- End cap of an outer-rotor drone motor: joins shaft, magnet ring and propeller hub, and should pull cooling air through the open motor.
- Datum: motor axis, z = 0 at the steel ring's upper end.
- Ring: 70 mm outside, 66.8 mm bore.
- 28 magnets, 5.8 wide and 2 mm thick, against that bore; upper ends at z = -2.6, equally spaced.
- Shaft: ground head 12.02 mm, from z = 1.3 up; its 14 mm collar rests on the cap at z = 7.2.
- Hub: sits at z = 7.2, four M3 screws on a 20 mm circle, reaching 5.8 mm in.
- Standing parts below: bearing tube 23 mm across up to z = 0.8; winding up to z = 1.35 between radii 22.6 and 29.4; stator core 62 mm across up to z = -2.35.
- 108 N lift, 3.1 N m, 6,000 rpm; wet. 20,000 a year.

Shaft bore and ring spigot must run true to each other, so both are turned in one chucking from 6061-T6 bar. The mill then cuts the underside, and the cap is anodised.

The bore is 11.97 mm, 0.05 mm tight on the shaft. Lift pushes the cap up against the shaft's collar, so the press fit doesn't carry it. The spigot is 0.09 mm tight in the ring. Ahead of it a comb, 0.2 mm loose, leads the ring on straight; its 28 gaps of 5.9 mm space the magnets, which seat on the spigot's end.

Eight pockets between 4 mm vanes make the fan. They reach radius 32.1, and two grooves in the rim cut in to 31.6, so the pockets open outwards there and throw out air and water. A 1.7 mm roof remains above them. The core inside radius 13.5 stays solid for the hub's threads. A ring-shaped relief clears the winding by 1.35 mm above and by 0.9 mm at its outer wall.

CAD program (build123d, mm):

```python
"""Rotor cap."""

import math
from build123d import *

STATOR_D = 62
STACK_H = 15
POLES = 28
STACK_Z = 14.6
AIR_GAP = 0.4
MAGNET_T = 2
MAGNET_W = 5.8
RING_D = 70
RING_Z = 12.5
RING_H = 19.7
RING_BORE = STATOR_D + 2 * (AIR_GAP + MAGNET_T)
CAP_Z = RING_Z + RING_H
CAP_H, CAP_RIM_H, CAP_FLAT_R = 7.2, 6.3, 32.3
RIM_GROOVES, RIM_GROOVE_W, RIM_GROOVE_R = (1.2, 3.6), 1.3, 31.6
SPIGOT_BORE, RING_PRESS, CAP_RECESS_D, CAP_LEDGE, CAP_CEILING = 64.4, 0.09, 60.6, 0.6, 5.5
SPIGOT_H, COMB_H, COMB_GAP = CAP_Z - STACK_Z - STACK_H, 3, MAGNET_W + 0.1  # the magnets seat on the spigot between the teeth of its comb
FAN_CELLS, FAN_INNER_R, VANE_W, FAN_CORNER, RELIEF_D, RELIEF_H = 8, 13.5, 4, 2.7, 42.6, 2.7
BEARING_W = 6
SHIM_T = 1.5
BEARING_ZS = (12.5, 12.5 + BEARING_W + SHIM_T, 12.5 + 2 * BEARING_W + SHIM_T)
BEARING_TOP = BEARING_ZS[2] + BEARING_W
SPRING_L = 1.5
SHOULDER_Z = BEARING_TOP + SPRING_L
VANE_Z = SHOULDER_Z - CAP_Z
CAP_BORE = 11.97
HUB_PCD = 20
UP = (Align.CENTER, Align.CENTER, Align.MIN)


def polar(r, angle):
    return r * math.cos(math.radians(angle)), r * math.sin(math.radians(angle))


def lean(height, angle):
    return height * math.tan(math.radians(angle))


def both_sides(side):
    """Corners of an outline that is symmetric about X, anticlockwise."""
    return [(x, -y) for x, y in side] + side[::-1]


HUB_SCREWS = [polar(HUB_PCD / 2, 90 * k) for k in range(4)]


def turned(profile):
    """A round piece from the corners of its half section, each (radius, height)."""
    with BuildPart() as part:
        with BuildSketch(Plane.XZ):
            Polygon(*profile, align=None)
        revolve(axis=Axis.Z)
    return part.part


def ring(outside, bore, height):
    with BuildPart() as part:
        Cylinder(outside / 2, height, align=UP)
        Hole(bore / 2)
    return part.part


def cap_spigot():
    """The comb is a slip fit that leads the ring onto the press fit behind it."""
    r, comb, tip = (RING_BORE + RING_PRESS) / 2, RING_BORE / 2 - 0.1, -SPIGOT_H - COMB_H
    return [(comb - 0.3, tip), (comb, tip + 0.3), (comb, -SPIGOT_H), (r, 0.4 - SPIGOT_H), (r, 0), (RING_D / 2, 0)]


def cap_recess():
    return [(SPIGOT_BORE / 2, -SPIGOT_H - COMB_H), (SPIGOT_BORE / 2, -CAP_LEDGE), (CAP_RECESS_D / 2, -CAP_LEDGE), (CAP_RECESS_D / 2, VANE_Z), (CAP_BORE / 2, VANE_Z)]


def fan_cell():
    """The room between two vanes under the cap; it opens into the rim's grooves."""
    with BuildSketch() as plan:
        Circle(SPIGOT_BORE / 2 - 0.1)
        apex = VANE_W / 2 / math.sin(math.pi / FAN_CELLS)
        Polygon(*both_sides([(x, lean(x - apex, 180 / FAN_CELLS)) for x in (FAN_INNER_R, RING_D)]), align=None, mode=Mode.INTERSECT)
        fillet([v for v in plan.vertices() if abs(v.Y) > 1], FAN_CORNER)
    return plan.sketch


bore = CAP_BORE / 2
with BuildPart() as part:
    add(turned([*cap_spigot(), (RING_D / 2, CAP_RIM_H), (CAP_FLAT_R, CAP_H), (bore + 0.3, CAP_H), (bore, CAP_H - 0.3), *cap_recess()[::-1]]))
    with Locations(*[(0, 0, z) for z in RIM_GROOVES]):
        add(ring(RING_D + 2, 2 * RIM_GROOVE_R, RIM_GROOVE_W), mode=Mode.SUBTRACT)
    add(ring(CAP_RECESS_D, RELIEF_D, RELIEF_H), mode=Mode.SUBTRACT)  # room over the crossovers
    with BuildSketch(Plane.XY.offset(-SPIGOT_H)):
        with PolarLocations(0, FAN_CELLS):
            add(fan_cell())
    extrude(amount=SPIGOT_H + CAP_CEILING, mode=Mode.SUBTRACT)
    with BuildSketch(Plane.XY.offset(-SPIGOT_H)):
        with PolarLocations(RING_BORE / 2, POLES):
            Rectangle(2 * MAGNET_T, COMB_GAP)
    extrude(amount=-COMB_H, mode=Mode.SUBTRACT)
    with Locations(*HUB_SCREWS):
        Hole(1.5)

result = part.part
```
